In the base of a wheeled display stand, the end of a long member butts against the side of a cross member, with their tops flush. A piece on top has to tie the two together and keep them square.

1. Datum: the joint line, and the long member's centreline.
2. The cross member is 30 mm wide, with one slot along its middle, 15 mm from the joint line.
3. The long member is 60 mm wide, with slots 15 mm either side of its centreline.
4. The slots take M6 slot nuts. The screws are M6 x 12, and 7 mm must reach the nut.
5. On the cross member, a brace begins 36.5 mm from the centreline, and rises at 45 degrees back over the joint.
6. Load: 76 N, set down on the long member close to the joint.
7. 80 are needed a year.

Flush tops allow a flat plate, laser-cut from 5 mm aluminium and tumbled. With M6 x 12 screws, 5 mm leaves just the 7 mm that the nuts need.

Four 6.6 mm holes lie over the slots: two at 15 mm on the cross member's side, two at 40 mm on the other. Two rows 30 mm apart keep the joint from turning. The plate is 60 mm wide, like the long member, which leaves 6.5 mm to the brace along the cross member. But the brace leans over the plate: above the plate's edge its underside is 6.5 mm up, 1.5 mm clear of the plate's top, and square to the slant the gap is only 1.5 x 0.71, about 1 mm. The plate stops 2 mm short of the cross member's outer edge, and its corners are rounded to 3 mm.

If the plate alone carried the 76 N across the 55 mm between its holes, the section through two holes would see 76 x 55 / 195 = 21 MPa, far below this alloy's yield.

The model, in OpenSCAD:

```openscad
// Joint plate.

$fn = 96;

eps = 0.01;
clear_6 = 6.6;  // clearance hole, ISO 273
bracket_t = 5;
plate_holes = [for (x = [-15, 40], s = [-1, 1]) [x, s * 15]];

module outline(from, to, radius) {
    translate(from + [radius, radius])
        offset(r = radius)
            square(to - from - 2 * [radius, radius]);
}

module holes(starts, diameter, depth) {
    for (p = starts)
        translate([p[0], p[1], -eps])
            cylinder(d = diameter, h = depth + 2 * eps);
}

difference() {
    linear_extrude(bracket_t)
        outline([-28, -30], [55, 30], radius = 3);
    holes(plate_holes, clear_6, bracket_t);
}
```
